- Job: one side's landing leg and skid for a 101 kg farm drone, joining a front and a rear socket.
- Datum: ground under the aircraft's centre; x outward, y aft, z up, in mm.
- Sockets: axes start at (165, ±262, 715) and lean 21.4° outward along the 45° diagonals. The leg ends 95 down the axis; the mouth is at 183. Bore 32.4. M5 locking screws enter from both sides at 165.
- Clamps on the legs: crossbars, bore 32.3, at z 456 in front and 226 behind; a lamp, bore 32.1, at z 282 in front.
- Load: a 3 g landing, 1.49 kN on each loop.
- Ground is uneven. Rain runs in at the sockets.
- Needed: 300 a year.

The sockets and clamps fix a round 32 mm leg. One continuous tube does the whole side without a joint at the feet. I use 6061 with a 1.5 mm wall, bent as soft T4 over a mandrel and then aged to T6, since hard tube would crack at a tight bend. All bends have the same 64 mm radius, twice the diameter, so one former makes them.

The skid rises to an arch in the middle, 84 mm clear of the ground. The loop therefore stands on a front and a rear stretch, and a hump between them doesn't rock it.

Holes of 5.2 mm through both walls take the locking screws. A 5 mm drain under each foot lets out the water that enters at the sockets. I estimate 138 MPa in the 3 g landing, against a yield of about 240; a drop test has to confirm it.

The part in CadQuery (millimetres):

```python
"""Leg loop."""

import math
import cadquery as cq

ARM_Z = 715
ROOT_X, ROOT_Y = 165, 262  # where a socket's axis starts
LEG_D, LEG_WALL, LEG_BEND = 32, 1.5, 64
LEG_SPLAY = 21.4
LEG_TOP = 95
LEG_LOCK = 165
LEG_DRAIN, LEG_DRAIN_Y = 5, 315  # under each foot, for the water that runs in at the sockets
ARCH_FOOT, ARCH_TOP, ARCH_Z = 240, 118, 100
Z = cq.Vector(0, 0, 1)


def cos(a):
    return math.cos(math.radians(a))


def tan(a):
    return math.tan(math.radians(a))


def drill(body, holes):
    for at, along, d, depth in holes:
        start = at - along * 0.5
        tool = cq.Workplane(cq.Plane(start, normal=along)).circle(d / 2).extrude(depth + 0.5)
        body = body.cut(tool)
    return body


LEG_SLOPE = tan(LEG_SPLAY) * cos(45)


def leg_point(z, sx=1, sy=-1):
    run = (ARM_Z - z) * LEG_SLOPE
    return cq.Vector(sx * (ROOT_X + run), sy * (ROOT_Y + run), z)


def leg_path():
    """The loop's corners: front leg, skid with its arch, rear leg."""
    foot, arch = leg_point(LEG_D / 2), leg_point(ARCH_Z)
    front = [leg_point(ARM_Z - LEG_TOP * cos(LEG_SPLAY)), foot, cq.Vector(foot.x, -ARCH_FOOT, foot.z), cq.Vector(arch.x, -ARCH_TOP, arch.z)]
    return front + [cq.Vector(p.x, -p.y, p.z) for p in reversed(front)]


LEG_HOLES = [(leg_point(ARM_Z - LEG_LOCK * cos(LEG_SPLAY), 1, sy) - across * (LEG_D / 2), across, 5.2, LEG_D + 1) for sy in (1, -1) for across in [cq.Vector(-sy, 1, 0).normalized()]]
LEG_DRAINS = [(cq.Vector(leg_point(LEG_D / 2).x, sy * LEG_DRAIN_Y, 0), Z, LEG_DRAIN, 2 * LEG_WALL) for sy in (1, -1)]

points = leg_path()
path = cq.Wire.makePolygon(points).fillet(LEG_BEND)
part = (
    cq.Workplane(cq.Plane(points[0], normal=points[1] - points[0]))
    .circle(LEG_D / 2)
    .circle(LEG_D / 2 - LEG_WALL)
    .sweep(path, transition="transformed")
)

result = drill(part, [*LEG_HOLES, *LEG_DRAINS])
```
